- Holds a breaker's charged closing mechanism until a small latch shaft is turned. 3,000 a year.
- Datum: the pawl's pivot, a fixed 12 mm post; y forward, z up; latched.
- Stop pin on the cam shaft: 8 mm, centre y −43, z −20.7. It pushes forward and up at 45°, with up to 2.9 kN if someone forces the charging lever (250 N × 215 / 18.3 mm).
- Latch shaft: 10 mm half-moon, centre y 23, z 58. Its notch is 6 mm wide and starts 0.5 mm from the frame plate; beside it the shaft is fully round. Turned 18°, it must let the pawl swing 12° and free the pin. It must not turn back until the pawl is home.
- Return: a 6 N spring on a 4 mm pin at y 5.7, z 32.5, and a fixed 6 mm peg at y −4.2, z 51.1 as rest.
- Room along the post: 6.2 mm, between the frame plate and the drive lever's hub. The closing spring's guides, which hold the drive lever between them, let the hub slide 0.45 mm further off.
- 10,000 operations, greased.

A light latch has to hold back a large force, so the pawl is a lever with unequal arms. The stop pin's push passes only 15.8 mm from the pivot, while the tail meets the half-moon at 61.8 mm. The 2.9 kN at the pin becomes 2.9 × 15.8 / 61.8, about 0.75 kN at the latch.

The tail ends in an arc about the pivot. While the pawl is away, the half-moon's edge rides on that arc and can't turn back. It drops in only when the pawl is home, however slowly the spring is charged. A heel on the tail rests on the peg 1.5° beyond the latched position, which leaves the half-moon 1.6 mm to turn freely.

All this is one flat outline, 5 mm thick, that fits the 6.2 mm gap. It is fine-blanked for smooth, square edges, as the edges do the latching. 16MnCr5 is case-hardened so that the pin's face and the tail keep their shape, with a tough core against shock.

The pawl can slide along its post, and the brief's 6 mm notch is too narrow for that. Against the plate, 0.5 mm of the tail lies under the full round of the shaft; with the hub slid away, up to 0.15 mm does so at the notch's other end. The turned shaft then still holds the pawl, and the breaker doesn't close. So the latch shaft's designer is asked for a notch 8 mm wide, starting 0.2 mm inside the plate. It ends 7.8 mm from the plate, while the tail reaches 6.2 + 0.45 = 6.65 mm at most. The tail can then stay flat and 5 mm thick, but the pawl must not be fitted with the 6 mm notch. The model below draws only the pawl.

The model, in OpenSCAD:

```openscad
// Closing pawl, drawn in the breaker's coordinates: x runs along the post, and
// the pivot, which is the brief's datum, stands at y 332, z 178.

$fn = 96;

function polar(centre, r, angle) = centre + r * [cos(angle), sin(angle)];
function bearing(start, end) = atan2(end[1] - start[1], end[0] - start[0]);

TIGHT = 0.04;
POST_D = 12;
PAWL_T = 5;
NECKED_PIN_D = 4;
CAM_SHAFT = [286, 128.5];
STOP_PIN = polar(CAM_SHAFT, 29, 84);
STOP_PIN_D = 8;
DRIVE_PIVOT = [332, 178];
STOP_FACE = 45;
CLOSE_SHAFT = [355, 236];
MOON_D = 10;
MOON_LAP = 18;
CLOSING_PAWL_TURN = 12;
RETURN_PIN = polar(DRIVE_PIVOT, 33, 80);
PAWL_HEEL = polar(DRIVE_PIVOT, 50, 82);
PAWL_HEEL_R = 7;

function xy(corner) = [corner[0], corner[1]];
function unit(v) = v / norm(v);

// The arc that rounds corner p, between its neighbours a and b, to radius r.
function rounded(a, p, b, r, steps = 24) =
    let (u = unit(a - p), v = unit(b - p),
         half = acos(u * v) / 2,
         centre = p + unit(u + v) * r / sin(half),
         start = bearing(centre, p + u * r / tan(half)),
         side = sign(u[1] * v[0] - u[0] * v[1]),
         sweep = side * (180 - 2 * half))
    [for (i = [0 : steps]) polar(centre, r, start + sweep * i / steps)];

// A polygon; a corner with a third number is rounded to that radius.
module outline(corners) {
    n = len(corners);
    polygon([for (i = [0 : n - 1])
        each len(corners[i]) == 3
            ? rounded(xy(corners[(i + n - 1) % n]), xy(corners[i]), xy(corners[(i + 1) % n]), corners[i][2])
            : [corners[i]]]);
}

module disc(d, centre) {
    translate(centre) circle(d = d);
}

// Two round ends and the tangents between them.
module lever(a, ra, b, rb) {
    hull() {
        disc(2 * ra, a);
        disc(2 * rb, b);
    }
}

// A pawl's tail, which rests on the half-moon 0.8 from the edge of its notch.
// Its end is an arc about the pivot over the pawl's whole turn: the half-moon's
// edge rides on it, and turns back only when the pawl is home.
module latch_tail(pivot, r, shaft, turn) {
    back = bearing(shaft, pivot);
    tip = polar(shaft, MOON_D / 2, back - 90 + MOON_LAP / 2);
    reach = norm(tip - pivot);
    end = bearing(pivot, tip) + turn;
    intersection() {
        outline([
            polar(tip, -1, back + 5),
            polar(pivot, reach + 1, end - 2),
            concat(polar(pivot, reach - 1.5, end + 2.5), 2),
            polar(pivot, r - 1, back - 90),
            polar(pivot, r - 3, back + 90),
            concat(polar(tip, 9, back + 5), 5)
        ]);
        disc(2 * reach, pivot, $fn = 720);
    }
}

touch = polar(STOP_PIN, STOP_PIN_D / 2 + TIGHT / 2, STOP_FACE);

module pawl() {
    rotate([90, 0, 90])
        linear_extrude(PAWL_T)
            difference() {
                union() {
                    latch_tail(DRIVE_PIVOT, 10, CLOSE_SHAFT, CLOSING_PAWL_TURN);
                    lever(DRIVE_PIVOT, 12, PAWL_HEEL, PAWL_HEEL_R);
                    outline([
                        concat(polar(touch, 4.5, STOP_FACE - 90), 1),
                        polar(DRIVE_PIVOT, 11, -80),
                        polar(DRIVE_PIVOT, 11, 115),
                        concat(polar(touch, 8, STOP_FACE + 90), 2)
                    ]);
                }
                disc(POST_D, DRIVE_PIVOT);
                disc(NECKED_PIN_D, RETURN_PIN);
            }
}

pawl();
```
